Holds a small camera at the front of a robot's deck, looking forward. Heights are in mm from the deck's top; depths run backward from the camera's mounting face.

- Deck: two M4 screws at x ±38, depth 10, onto metal spigots level with the deck.
- Camera: two M3 threads at x ±15, height 11. Its lens is at height 46.
- From height 18 up, the camera's case also reaches 13 behind the mounting face. A recess in it, 42 wide and open below, ends at height 36.
- A computer box stands at depth 14, from height 28 upward.
- Load: 50 N straight back on the lens.
- Dry indoor use, 100 a year.

The push on the lens acts 35 mm above the camera's screws, so two threads in a plastic case shouldn't take it alone. The bracket has to back the case as high as it can.

It is one piece of 1.9 mm 5052 sheet, laser-cut and folded once. The 19 mm foot takes the deck screws. The upright is 100 mm wide but only 17 mm high, because the case reaches back from 18. From there a tongue 40 mm wide goes on up inside the recess to 35 mm, with 1 mm to spare at the top and each side.

The tongue's root is the narrowest section. There 50 N x 29 mm = 1.45 N m acts on 24 mm³: 60 MPa, against a yield of about 193. If a harder knock bends it, the camera meets the box after 1 mm. Corners are rounded to 2 mm.

The model, in CadQuery:

```python
"""Camera bracket. The origin is on the floor under the robot's axle, and the camera looks along -y.
The brief's heights count from z = 130, its depths from y = -126 toward +y."""

import cadquery as cq

PLATE = 1.9
CORNER_R = 2
M3_CLEAR = 3.4
M4_CLEAR = 4.5
SIDES = (1, -1)
DECK_Z = 130
DECK_X, NOSE_ROW = 38, -116
MOUNT_W, MOUNT_Y, MOUNT_H, MOUNT_FOOT = 100, -126, 17, 19  # width, y of the mounting face, height of the upright, depth of the foot
TONGUE_W, TONGUE_Z = 40, 165  # backs the camera nearly up to its lens
CAMERA_SCREW_X = 15
CAMERA_SCREW_Z = 141


def corners(part, t):
    """The sharp corners of a sheet's outline, but for those at a bend."""
    return part.edges().filter(lambda e: e.geomType() == "LINE" and abs(e.Length() - t) < 1e-4)


def holes(plane, origin, d, points, depth):
    """Round pins, for cutting."""
    return cq.Workplane(plane, origin=origin).pushPoints(points).circle(d / 2).extrude(depth)


bracket = (
    cq.Workplane("YZ")
    .polyline([
        (MOUNT_Y + MOUNT_FOOT, DECK_Z),
        (MOUNT_Y, DECK_Z),
        (MOUNT_Y, DECK_Z + MOUNT_H),
        (MOUNT_Y + PLATE, DECK_Z + MOUNT_H),
        (MOUNT_Y + PLATE, DECK_Z + PLATE),
        (MOUNT_Y + MOUNT_FOOT, DECK_Z + PLATE),
    ])
    .close()
    .extrude(MOUNT_W / 2, both=True)
    .edges(cq.selectors.NearestToPointSelector((0, MOUNT_Y + PLATE, DECK_Z + PLATE)))
    .fillet(PLATE)
    .edges(cq.selectors.NearestToPointSelector((0, MOUNT_Y, DECK_Z)))
    .fillet(2 * PLATE)
)
tongue = cq.Workplane(origin=(0, MOUNT_Y, DECK_Z + MOUNT_H)).box(
    TONGUE_W, PLATE, TONGUE_Z - DECK_Z - MOUNT_H, centered=(True, False, False)
)
bracket = corners(bracket.union(tongue), PLATE).fillet(CORNER_R)
bracket = bracket.cut(holes("XY", (0, 0, DECK_Z), M4_CLEAR, [(s * DECK_X, NOSE_ROW) for s in SIDES], PLATE))
bracket = bracket.cut(holes("XZ", (0, MOUNT_Y, 0), M3_CLEAR, [(s * CAMERA_SCREW_X, CAMERA_SCREW_Z) for s in SIDES], -PLATE))

result = bracket
```
